Three of these tie the two side rails of a robot's upper frame together and bolt that frame to the hull. The frame carries the water monitor.

Datum: the deck's top face and the robot's centre line. The rails are 30 mm square aluminium tubes lying on the deck's level, with their inner faces 316 mm to each side and their centre lines at 331. The hull takes the frame at 188 mm to each side, through upright clamping sleeves 12 mm in diameter and 32 mm high that stand on the deck. Hatches open beside all three, so keep within 19 mm of the part's own middle, fore and aft. Ahead of the front one, the heads of two deck screws leave only 16 mm.

The monitor's push and weight put up to 250 N, up or down, on each end at the rail's centre line. The frame is painted after it is complete and lives in spray. Sixty a year.

The rails are 30 mm square tube, so the same section makes a flush frame with simple square joints. It is 6061-T6, 2 mm in the wall, sawn to 632 mm to fit between the rails and welded to them. It takes 15 mm each side of its middle, 4 less than the hatches allow and 1 less than the screw heads do.

Two 12.3 mm holes go through top and bottom at 188 mm from the middle and take the sleeves. A sleeve stands 2 mm above the 30 mm tube, so the bolt clamps the sleeve and cannot crush the hollow walls. There is room to weld it in at the top.

The highest bending is at these holes: 250 N × 143 mm = 36 N m. The section left beside a hole has a modulus of about 1,270 mm³, so the stress is 28 MPa. Welded 6061 carries that easily, and a thicker wall would only add mass high on the robot.

The part in CadQuery (millimetres):

```python
"""Cross member. It lies along y, and z = 0 is its own axis, 15 above the deck."""

import cadquery as cq

CROSS_BOLT_Y = 188
CRUSH_D = 12
TUBE, TUBE_WALL, TUBE_R = 30, 2, 2
RAIL_Y = 331
PANEL_Y = RAIL_Y - TUBE / 2

CRUSH_HOLE = CRUSH_D + 0.3

bore = cq.Workplane("XY").box(TUBE - 2 * TUBE_WALL, 2 * PANEL_Y, TUBE - 2 * TUBE_WALL)

member = (
    cq.Workplane("XY")
    .box(TUBE, 2 * PANEL_Y, TUBE)
    .edges("|Y")
    .fillet(TUBE_R)
    .cut(bore)
    .copyWorkplane(cq.Workplane("XY", origin=(0, 0, TUBE / 2)))
    .pushPoints([(0, -CROSS_BOLT_Y), (0, CROSS_BOLT_Y)])
    .hole(CRUSH_HOLE)
)

result = member
```
